- One side of a gripper's box, and the place where its electric lead comes in.
- Datum: middle of the wall's width, at the underside of the box's top plate; lengths run down from there.
- Corner posts: slots 2.2 mm wide, their bottoms 51 mm apart. The part slides in from the top before the box is closed.
- Top plate: carries foam, 1.5 mm free and 1 mm when fitted, which presses the part onto the floor at 110 mm.
- Lead: 3.5 mm, in an M12 cable gland with a nut 15 mm across flats inside.
- Inside: a circuit board down to 8.6 mm, valves from 72 mm on, and an air pump from 20 mm on, 17 mm or more behind the part.
- Load: a tug on the lead. Spray outside.
- 30 a year.

The slots take 2 mm sheet with 0.2 mm of play, and that is also stiff enough for a tug on the gland. I cut the wall by laser from 5052 aluminium, 50.6 mm wide, so 0.2 mm stays free at each edge and it slides in by hand.

It is 109 mm long and stands on the floor. The last millimetre belongs to the foam, which keeps it from rattling without a single screw.

Set in dry, the wall doesn't keep the spray out. Water can creep through the 0.2 mm of play in the slots, through the 1 mm that stays open above the sheet in them, and under its foot. So a bead of sealant that doesn't set goes into both slots and onto the floor before the wall slides in, and what it squeezes out is wiped off. Before the box is closed, the slots are filled above the sheet until the sealant stands a little proud, so that the top plate presses it down and against the ends of the foam. Between the slots the foam itself closes the top, and I ask its designer for closed cells, since open ones soak up water.

What is left to choose is the gland's height. At 25 mm its nut reaches up to about 16 mm, which leaves more than 7 mm to the board, and the valves are far below. The gland reaches 5 mm into the box, which leaves 12 mm to the pump. The lead then has a short way to the board's sockets. The hole is 12.4 mm, for a thread of 12 mm, and 2 mm off the middle. The edges are deburred so that they don't cut the foam, and the sheet is anodised.

CAD program (build123d, mm):

```python
"""Gland wall."""

import math
from build123d import *

BEND_R = 2
PANEL_PLAY = 0.4
BOX = 70
BOX_H = 110
POST = 12
WALL_T = 2
SLOT_DEPTH = 2.5
WALL_PAD = (1, 1.5)
GLAND_AT, GLAND_D = (2, 25), 12


def sin(a):
    return math.sin(math.radians(a))


def tan(a):
    return math.tan(math.radians(a))


def note(p, kind, **what):
    """Keeps a feature with the piece, for its programs."""
    p.__dict__.setdefault("features", []).append({"kind": kind, **what})


def finished(p):
    part = p.part
    part.features = getattr(p, "features", [])
    return part


def outline(points, radius=0):
    """A face through the points; a third number is that corner's radius."""
    corners, path = [Vector(q[0], q[1]) for q in points], []
    for k, q in enumerate(points):
        r, here = q[2] if len(q) > 2 else radius, corners[k]
        back, on = (corners[k - 1] - here).normalized(), (corners[(k + 1) % len(points)] - here).normalized()
        half = back.get_angle(on) / 2
        path.append([here + back * (r / tan(half)), here + (back + on).normalized() * (r / sin(half) - r), here + on * (r / tan(half))] if r else [here])
    edges = []
    for last, this in zip(path[-1:] + path, path):
        if (this[0] - last[-1]).length > 1e-6:
            edges.append(Edge.make_line(last[-1], this[0]))
        if len(this) == 3:
            edges.append(Edge.make_three_point_arc(*this))
    face = Face(Wire(edges))
    return face if face.normal_at().Z > 0 else -face


def disc(d, at=(0, 0)):
    return Pos(*at) * Face(Wire.make_circle(d / 2))


def oblong(x0, x1, y0, y1, radius=0):
    return outline([(x0, y0), (x1, y0), (x1, y1), (x0, y1)], radius)


def pierced(face, *cuts):
    return face.cut(*cuts).faces()[0]


def k_factor(t, r):
    return 0.38 if r <= t else 0.43 if r <= 3 * t else 0.5


def allowance(angle, t, r):
    return math.radians(abs(angle)) * (r + k_factor(t, r) * t)


def sheet(p, flat, t, bends=(), r=BEND_R):
    """Extrudes a blank and folds it. A bend is (point on its line, way toward the flange, angle); the outermost comes first."""
    solid = Solid.extrude(flat, (0, 0, t))
    for at, way, angle in bends:
        way, zone = Vector(*way), allowance(angle, t, r)
        start = Vector(*at) - way * (zone / 2)
        near, far = Plane(start, z_dir=way), Plane(start + way * zone, z_dir=way)
        hinge = Axis(start + Vector(0, 0, t + r if angle > 0 else -r), way.cross(Vector(0, 0, 1 if angle > 0 else -1)))
        base = solid.split(near, Keep.BOTTOM).solids()
        flange = [(Pos(way * -zone) * s).rotate(hinge, abs(angle)) for s in solid.split(far, Keep.TOP).solids()]
        roots = [f for s in flange for f in s.faces() if f.geom_type == GeomType.PLANE and abs(near.to_local_coords(f.rotate(hinge, -abs(angle)).center()).Z) < 1e-5]
        solid = base[0].fuse(*base[1:], *flange, *[Solid.revolve(f.rotate(hinge, -abs(angle)), abs(angle), hinge) for f in roots], tol=1e-5).solids()[0]
    add(solid)
    note(p, "sheet", flat=flat, t=t, bends=list(bends), r=r)


def plate(flat, t):
    with BuildPart() as p:
        sheet(p, flat, t)
    return finished(p)


cuts = [disc(GLAND_D + PANEL_PLAY, (-GLAND_AT[0], GLAND_AT[1]))]

half = BOX / 2 - POST + SLOT_DEPTH - 0.2  # sealant that doesn't set fills the play in the slots
flat = oblong(-half, half, WALL_PAD[0], BOX_H)

result = plate(pierced(flat, *cuts) if cuts else flat, WALL_T)
```
